A pipette's head hangs from its handle by this part, which users undo by hand for cleaning, and the head must swivel without loosening it. Measured down from the underside of the grip's floor, the frame has an 18 mm snap bead just below the floor, a 17 x 1 mm outside thread from 1.5 to 10 mm and its end face at 10 mm; the head's neck has a flange of 15.6 mm diameter from 10.15 to 12 mm, with a rubber friction ring above it, and is 11 mm in diameter below. An ejector bar slides past at 12 mm from the axis, and from 13.5 mm down a collar leaves a radius of 11 mm, with its floor at 15.5 mm; the pull is 34 N from ejecting plus up to 11.6 N from a spring, steam reaches 121 °C, and the yearly need is 4,000.

If the nut clamped the neck, every swivel would try to turn it. Instead its top face tightens against the grip's floor, and an inner lip only carries the neck's flange, which keeps about 0.1 mm of end play. The rubber ring rubs on flange and frame and never touches the nut.

The lip is 3 mm thick, with an 11.2 mm bore that clears the neck by 0.1 mm all round. The pull of 46 N spreads over π x (7.8² - 5.6²) = 93 mm², under 0.5 MPa, so plain PP is enough, and it bears the steam.

About 8 mm of thread engages. Above it the bore opens to 18.7 mm for 2 mm, to clear the frame's snap bead.

The outside widens from 19.8 to 23.4 mm, which leaves 0.3 mm to the ejector bar. Twelve flutes about 0.6 mm deep give wet or gloved fingers a hold. The nut is injection moulded, and the threaded core unscrews.

The part in CadQuery (millimetres):

```python
"""Coupling nut.

X runs up the axis from the nut's lower end; the top face, at 14.95, meets the grip's floor.
NECK_FLANGE and NUT_X are heights on the whole pipette, where the grip's floor is at 111;
NUT_X has the nut 0.05 short of the floor, a gap that tightening closes.
"""

import cadquery as cq

NECK_FLANGE = 99
NECK_FLANGE_R = 7.8
NUT_X = 96
NUT_L = 14.95
NUT_THREAD = (17, 1)

length, r, seat = NUT_L, NUT_THREAD[0] / 2, NECK_FLANGE - NUT_X

# tightens on the grip's floor; only the neck's smooth flange turns on its lip
nut = (
    cq.Workplane("XY")
    .moveTo(0, 9.9)
    .threePointArc((7, 11.1), (length - 0.5, 11.7))
    .lineTo(length, 11.4)
    .lineTo(length, 9.4)
    .lineTo(length - 2, 9.35)
    .lineTo(length - 2, r)
    .lineTo(seat + 1, r)
    .lineTo(seat + 1, NECK_FLANGE_R + 0.15)
    .lineTo(seat, NECK_FLANGE_R + 0.13)
    .lineTo(seat, 5.6)
    .lineTo(0, 5.6)
    .close()
    .revolve(360, (0, 0, 0), (1, 0, 0))
)

flute = (
    cq.Workplane("YZ", origin=(7, 14.5, 0))
    .circle(4)
    .extrude(10, both=True)
    .rotate((7, 14.5, 0), (7, 14.5, 1), 8)
)
for k in range(12):
    nut = nut.cut(flute.rotate((0, 0, 0), (1, 0, 0), 30 * k + 15))

result = nut
```
